- Job: left post of the front column of a paint dispensing station; it carries the control cabinet, a pump deck and one end of a pail rack.
- Datum: x inward from the post's outer face, y back from its front face, z up from the floor.
- On the front, y = 0, all M8 at x = 25: back plate at z = 930 and 1,180, cabinet at 1,250 and 1,530.
- On the rear, y = 112, M8 at x = 25: deck at z = 398 and 443, pail rack at 790, 1,080 and 1,350.
- Twelve 10 mm and six 6 mm tubes rise inside, between y = 25 and 87 and out to x = 37. They enter from the machine's middle.
- A foot and cross members will be welded on.
- Loads: 450 N of pails, 222 mm outside the outer face; a lean of 356 N, 412 mm in front.
- Splashes of paint and water-based wash.
- 60 a year.

The post has to offer two bolting faces 112 mm apart and stay open toward the middle for the tubes. A channel does both in one piece: laser-cut 304 sheet, 3.04 mm, with two bends. It needs no paint against the wash, and it welds to the foot and cross members.

The flanges are 44 mm wide. They cover the tube bundle, which reaches 37 mm, and leave 14.5 mm of metal beyond the 9 mm bolt holes. The bends end 7 mm from the outer face, so an M8 nut at 25 mm sits flat.

The pails bend the channel about its weak axis: 450 x 222 = 100 N·m on about 3,000 mm³ is 33 MPa. The lean pulls the upper back-plate bolt with 356 x 412 / 250 = 587 N.

The post is 1,560 mm high, 30 mm above the top cabinet bolt. A 9 mm hole stands in the web near the foot.

The part in CadQuery (millimetres):

```python
"""Front upright left."""

import cadquery as cq

FRAME_T = 3.04
BEND_R = 4
CLEAR = {3: 3.4, 4: 4.5, 5: 5.5, 6: 6.6, 8: 9}  # clearance holes
RACK_X, COLUMN_D, FLANGE_W = 178, 112, 44  # half width, depth, flange of an upright
FRONT_H = 1560
BOLT_X = 153
WEB_HOLE_D = 9
WEB_HOLE_Z = 30
LOWER_BOLTS_Z = (398, 443)
WEB_FRONT_BOLTS_Z = (790, 1080, 1350)
BACK_BOLTS_Z = (930, 1180)
CABINET_Z = 1215
CABINET_BOLTS_Z = (35, 315)


def holes(plane, spots, d, depth=8):
    """Holes at (x, y) on a plane, to both sides of it."""
    return plane.pushPoints(spots).circle(d / 2).extrude(depth, both=True)


def front(y):
    """The upright plane at y that faces the operator: its coordinates are x and z."""
    return cq.Workplane("XZ", origin=(0, y, 0))


inside = (
    cq.Workplane("XY", origin=(FRAME_T, FRAME_T, 0))
    .box(FLANGE_W, COLUMN_D - 2 * FRAME_T, FRONT_H, centered=False)
    .edges("|Z and <X")
    .fillet(BEND_R)
)

upright = (
    cq.Workplane("XY")
    .box(FLANGE_W, COLUMN_D, FRONT_H, centered=False)
    .edges("|Z and <X")
    .fillet(BEND_R + FRAME_T)
    .cut(inside)
    .cut(holes(front(0), [(RACK_X - BOLT_X, z) for z in (*BACK_BOLTS_Z, *(CABINET_Z + z for z in CABINET_BOLTS_Z))], CLEAR[8]))
    .cut(holes(front(COLUMN_D), [(RACK_X - BOLT_X, z) for z in (*LOWER_BOLTS_Z, *WEB_FRONT_BOLTS_Z)], CLEAR[8]))
    .cut(holes(cq.Workplane("YZ"), [(COLUMN_D / 2, WEB_HOLE_Z)], WEB_HOLE_D))
)

result = upright
```
